- The moving plate of a picker robot: six rods carry it, and it carries the gripper.
- Datum: on the tool axis, level with the rod joints; z up.
- Joints: three lines, each 87 mm from the axis and square to its radius, 120° apart. Each line has two joints. On each side of its middle, a joint runs in two flanged bearings, 10 x 22 x 6 with a 25 x 1.5 flange: the outer flange rests at 66.5 mm, the inner one lies between 30 and 31.5 mm, clear of the plate.
- Gripper: ISO 9409-1-50-4-M6 underneath, with its 31.5 mm centring and 6 mm pin. A 25 mm hose comes down through the middle.
- Load: 3 kg payload; up to 530 N from one rod.
- It works over food, is wiped daily and must not hold water.
- Every gram is accelerated at each pick.
- 40 a year.

Light and easy to drain decide the shape. I turn a shallow dish from 6061-T6 and cut it back to three legs, each notched between its two lugs for the joints' nuts. The lugs have a 14 mm radius, which leaves 3 mm round the bearings, and each pair is reamed in one pass so that its joints share a line.

The tool face lies 68 mm below the joints on a boss 104 mm across. Boss and legs are pocketed from below, with walls of about 3.5 mm. Since every pocket opens downward, none can fill. A 40 mm throat narrows by a cone into the 31.5 mm pilot, so the hose passes, and water runs through if the gripper's centre is open. If it is closed, throat and pilot alone would hold over 25 cm³ round the hose. So the tool face has two drain slots, 6 mm wide and 10 mm deep, from the pilot to the edge of the 63 mm ring, a quarter turn either way from the pin. Over a 6 mm spigot they leave 4 mm open, and the water drops past the edge of the gripper's 63 mm flange.

The M6 threads are 10 mm deep, in a solid ring 63 mm across that the gripper bears on. A casting would save chips, but 40 a year don't repay a pattern.

The model, in CadQuery:

```python
"""Platform."""

from math import cos, hypot, radians, sin, tan
import cadquery as cq

PLATFORM_R = 87
LEAD = 0.5  # lead-in of bores and spigots
PITCH = {4: 0.7, 5: 0.8, 6: 1.0, 12: 1.75}
LUG_R, LUG_IN, LUG_OUT = 14, 32, 66.5
FORK_BEARING = (10, 22, 6)
LUG_BORE = FORK_BEARING[1] - 0.02  # N7, reamed through both lugs of a pair in one pass
BOSS_D, BOSS_TOP, TOOL_Z = 104, -38, -68
DISH_D, DISH_ANGLE, DISH_UNDER_ANGLE = 250, 24, 21
THROAT_D, THROAT_R, BOSS_ROOT_R = 40, 10, 0.8
THROAT_END = -50  # the throat runs into the tool's pilot, so it can be wiped, and drains through the gripper's open centre or the slots
LEG_UNDER_ANGLE, LEG_TAPER_X = 33, 71
VALLEY, VALLEY_R = 44.5, 8.5
NOTCH_X, NOTCH_R = 41.5, 22
TOOL_D, TOOL_PCD, TOOL_PILOT, TOOL_PIN, TOOL_THREAD = 63, 50, 31.5, 6, 10  # ISO 9409-1-50-4-M6
DRAIN, DRAIN_DEPTH = 6, 10  # slots in the tool face, which reach 4 above a gripper's 6 mm spigot
PLATFORM_WALL = 3.5  # round the pockets, which all open downward
ROOT_HOLE, ROOT_HOLE_AT, ROOT_HOLE_TOP = 16, (32, 24), -14
LEG_POCKET_R, LEG_POCKET_TOP = 6.5, -2.5
FAR = 400


def polar(r, angle):
    return (r * cos(radians(angle)), r * sin(radians(angle)))


def near(points):
    """Picks the upright edges at these points."""
    return lambda e: any(hypot(e.Center().x - x, e.Center().y - y) < 0.01 for x, y in points)


def rim(r, z):
    """Picks the circle of this radius and height."""
    return lambda e: e.geomType() == "CIRCLE" and abs(e.radius() - r) < 0.01 and abs(e.Center().z - z) < 0.01


def turned_by(angle, points):
    c, s = polar(1, angle)
    return [(x * c - y * s, x * s + y * c) for x, y in points]


def all_round(points):
    return [p for angle in (0, 120, 240) for p in turned_by(angle, points)]


LEG_UNDER = cq.Vector(PLATFORM_R, 0) + cq.Vector(*polar(LUG_R, LEG_UNDER_ANGLE - 90))
TOOL_FACE = cq.Workplane(cq.Plane((0, 0, TOOL_Z), (1, 0, 0), (0, 0, -1)))
ROOT_HOLES = all_round([(ROOT_HOLE_AT[0], side * ROOT_HOLE_AT[1]) for side in (1, -1)])
BOSS_GROOVE, BOSS_GROOVE_TOP = (TOOL_D, BOSS_D - 2 * PLATFORM_WALL), BOSS_TOP - PLATFORM_WALL


def platform_outline():
    """Three legs, each notched between its two lugs."""
    tip, valley = PLATFORM_R + LUG_R + 1, polar(VALLEY, 60)
    half = [(NOTCH_X, LUG_IN), (tip, LUG_IN), (tip, LUG_OUT), (LEG_TAPER_X, LUG_OUT)]
    return (
        cq.Workplane("XY", origin=(0, 0, BOSS_TOP))
        .polyline(all_round([*[(x, -y) for x, y in half[::-1]], *half, valley]))
        .close()
        .extrude(FAR)
        .edges("|Z").filter(near(all_round([valley]))).fillet(VALLEY_R)
        .edges("|Z").filter(near(all_round([(NOTCH_X, LUG_IN), (NOTCH_X, -LUG_IN)]))).fillet(NOTCH_R)
    )


def lug_bores():
    """The bores of a pair of lugs, with a lead-in at both ends."""
    r = LUG_BORE / 2
    bore = (
        cq.Workplane("XY", origin=(PLATFORM_R, 0, 0))
        .polyline([
            (0, LUG_IN), (r + LEAD, LUG_IN), (r, LUG_IN + LEAD),
            (r, LUG_OUT - LEAD), (r + LEAD, LUG_OUT), (0, LUG_OUT),
        ])
        .close()
        .revolve(360, (0, 0), (0, 1))
    )
    return [bore, bore.mirror("XZ")]


def leg_pockets():
    """One behind each lug, a wall away from notch, flank and bore."""
    valley = cq.Vector(*polar(VALLEY, 60))
    flank = (cq.Vector(LEG_TAPER_X, LUG_OUT) - valley).normalized()
    start = valley + cq.Vector(flank.y, -flank.x) * PLATFORM_WALL
    x, y = PLATFORM_R - FORK_BEARING[1] / 2 - PLATFORM_WALL, LUG_IN + PLATFORM_WALL
    inner = start + flank * ((y - start.y) / flank.y)
    outer = start + flank * ((x - start.x) / flank.x)
    pocket = (
        cq.Workplane("XY", origin=(0, 0, TOOL_Z))
        .polyline([(inner.x, inner.y), (x, y), (outer.x, outer.y)])
        .close()
        .extrude(LEG_POCKET_TOP - TOOL_Z)
        .edges("|Z").fillet(LEG_POCKET_R)
    )
    return [pocket, pocket.mirror("XZ")]


def lug_waste():
    """Seen along a pitch axis: what is cut from a leg to round its end."""
    top, foot = (PLATFORM_R, LUG_R), (LEG_UNDER.x - (LEG_UNDER.y - BOSS_TOP) / tan(radians(LEG_UNDER_ANGLE)), BOSS_TOP)
    return (
        cq.Workplane("XZ")
        .moveTo(LEG_UNDER.x, LEG_UNDER.y)
        .threePointArc((PLATFORM_R + LUG_R, 0), top)
        .lineTo(PLATFORM_R, 2 * LUG_R)
        .lineTo(DISH_D / 2, 2 * LUG_R)
        .lineTo(DISH_D / 2, BOSS_TOP)
        .lineTo(*foot)
        .close()
        .extrude(LUG_OUT + 1, both=True)
    )


DISH_OUTSIDE = [(BOSS_D / 2 - 1, TOOL_Z), (BOSS_D / 2, TOOL_Z + 1), (BOSS_D / 2, BOSS_TOP), (DISH_D / 2, BOSS_TOP + (DISH_D - BOSS_D) / 2 * tan(radians(DISH_UNDER_ANGLE))), (DISH_D / 2, LUG_R)]
DISH_INSIDE = [(PLATFORM_R, LUG_R), (THROAT_D / 2, LUG_R - (PLATFORM_R - THROAT_D / 2) * tan(radians(DISH_ANGLE))), (THROAT_D / 2, THROAT_END), (TOOL_PILOT / 2, THROAT_END - (THROAT_D - TOOL_PILOT) / 2)]

platform = (
    cq.Workplane("XZ")
    .polyline([(TOOL_PILOT / 2, TOOL_Z + LEAD), (TOOL_PILOT / 2 + LEAD, TOOL_Z), *DISH_OUTSIDE, *DISH_INSIDE])
    .close()
    .revolve(360, (0, 0), (0, 1))
    .edges().filter(rim(*DISH_INSIDE[1])).fillet(THROAT_R)
    .edges().filter(rim(*DISH_OUTSIDE[2])).fillet(BOSS_ROOT_R)
)
platform = platform.cut(
    cq.Workplane("XY", origin=(0, 0, BOSS_TOP)).circle(DISH_D).extrude(FAR).cut(platform_outline())
)

leg_cuts = [lug_waste(), *lug_bores(), *leg_pockets()]
for angle in (0, 120, 240):
    for tool in leg_cuts:
        platform = platform.cut(tool.rotate((0, 0, 0), (0, 0, 1), angle))

platform = (
    platform.copyWorkplane(TOOL_FACE)
    .circle(BOSS_GROOVE[1] / 2)
    .circle(BOSS_GROOVE[0] / 2)
    .cutBlind(-(BOSS_GROOVE_TOP - TOOL_Z))
    .pushPoints(ROOT_HOLES)
    .hole(ROOT_HOLE, ROOT_HOLE_TOP - TOOL_Z)
)

# Blind threads, drilled three pitches deeper
platform = (
    platform.copyWorkplane(TOOL_FACE)
    .polarArray(TOOL_PCD / 2, 45, 360, 4)
    .hole(6, TOOL_THREAD)
    .polarArray(TOOL_PCD / 2, 45, 360, 4)
    .hole(6 - PITCH[6], TOOL_THREAD + 3 * PITCH[6])
    .pushPoints([(TOOL_PCD / 2, 0)])
    .cskHole(TOOL_PIN, TOOL_PIN + 2 * LEAD, 90, TOOL_THREAD)
)

# Both drain slots in one cut across the pilot, which ends in the groove round the ring
platform = (
    platform.copyWorkplane(TOOL_FACE)
    .rect(DRAIN, sum(BOSS_GROOVE) / 2)
    .cutBlind(-DRAIN_DEPTH)
)

result = platform
```
